- Lies between the plastic deck of a robot vacuum cleaner and its main circuit board, as a tough insulating layer under the soldered pins.
- Datum: robot's centre, x to the left, y to the rear, in mm.
- Room: 1.0 mm between deck and board.
- Bosses through it: 5.6 across at (±36, −14); posts 6.0 across at (±30, −31.5).
- Keep clear of the battery contacts' opening (x ±20, y −66 to −47), the side openings (x 71.5 to 78.5 on both sides, y −61 to −43) and one more (x 75 to 93, y −15.5 to −8.5).
- Further bosses, 5.6 across, stand at (±52, −74) and (±78, 20).
- Dry, warm indoors. One per robot, 300,000 a year.

With 1.0 mm of room, a thin sheet is all that fits. PET film of 0.25 mm is tough against pin ends, insulates, and leaves 0.75 mm free under the board. It is cut flat on a steel-rule die, holes included, and glued to the deck.

The outline is made of straight cuts that stay away from every opening. A notch at the front clears the battery contacts by 4 mm at the sides and 5 mm behind, so the sprung strips cannot catch an edge. The film is 132 mm wide between the side openings and widens to 144 mm behind them, still 3 mm short of the rear opening.

Two holes of 5.8 mm fit closely round the bosses and place the film. The two round the posts are 7.5 mm, loose enough not to fight the first pair.

The model, in CadQuery:

```python
"""Film."""

import cadquery as cq

BOSS = 5
ROOF_POSTS, POST_D = [(30, -31.5), (20, 36)], 6  # they carry a load on the lid past the boards
BOARD_SCREWS = [(78, 20), (36, -14), (52, -74)]
FILM_T = 0.25


def pairs(*points):
    """Each point on the left, and its twin on the right."""
    return [(side * x, y) for x, y in points for side in ((1, -1) if x else (1,))]


FILM_OUTLINE = [(-66, -70), (-24, -70), (-24, -42), (24, -42), (24, -70), (66, -70), (66, -38), (72, -30), (72, 14), (-72, 14), (-72, -30), (-66, -38)]

result = (
    cq.Workplane("XY")
    .polyline(FILM_OUTLINE)
    .close()
    .pushPoints(pairs(BOARD_SCREWS[1]))
    .circle((BOSS + 0.8) / 2)
    .pushPoints(pairs(ROOF_POSTS[0]))
    .circle((POST_D + 1.5) / 2)
    .extrude(FILM_T)
)
```
